- Four of these space two stacked circuit boards in a small quadcopter, each on an M2 screw that runs through the whole stack.
- The foot stands on the lower board.
- The upper board is 1 mm thick and carries a gyro, so it hangs in silicone grommets: bore 2.8 mm, flanges 4.6 mm across and 1 mm thick, free height 3.0 mm. Each flange should be squeezed by 0.1 mm, however hard the nut is tightened.
- A spacer, 4 mm outside and 2.2 mm inside, lands on top and brings up to 200 N from the nut.
- Components need at least 3 mm between the boards. The upper board's top may be no more than 5 mm above the lower board's top, or a USB plug no longer passes.
- Need: 12,000 a year.

The nut's force must go past the rubber, so the part is a stepped sleeve: a 4 mm foot, and a 2.8 mm stem that fills the grommet's bore. The stem is 2.8 mm long against the grommet's free 3.0, which sets the squeeze at 0.1 mm a flange whatever the nut does.

A foot 2.5 mm high puts the boards 3.4 mm apart, and the upper board's top 4.4 mm above the lower one's.

The bore is 2.1 mm, close on the M2 screw, to leave the stem a wall of 0.35 mm. After its 0.1 mm chamfer the stem's end meets the spacer on about 1.5 mm², so 200 N gives some 130 MPa. Aluminium 6061-T6 yields near 275; a plastic stem would be crushed.

It is turned from 4 mm bar with the stem outward, so both diameters and the bore come from one set-up.

The part in CadQuery (millimetres):

```python
"""High standoff."""

import cadquery as cq

BOARD_T = 1.0
HIGH_STANDOFF = 2.5
STANDOFF_D = 4.0
STANDOFF_BORE = 2.1
STANDOFF_EDGE, STEM_EDGE = 0.15, 0.1
GROMMET_BORE = 2.8
GROMMET_FLANGE = 1.0
GROMMET_SQUEEZE = 0.1
STEM_L = BOARD_T + 2 * (GROMMET_FLANGE - GROMMET_SQUEEZE)  # the high standoff's stem goes through the grommet and sets its squeeze

standoff = (
    cq.Workplane("XY")
    .circle(STANDOFF_D / 2)
    .extrude(HIGH_STANDOFF)
    .edges("%CIRCLE")
    .chamfer(STANDOFF_EDGE)
    .faces(">Z")
    .workplane()
    .circle(GROMMET_BORE / 2)
    .extrude(STEM_L)
    .faces(">Z")
    .edges()
    .chamfer(STEM_EDGE)
    .faces(">Z")
    .workplane()
    .hole(STANDOFF_BORE)
)

result = standoff
```
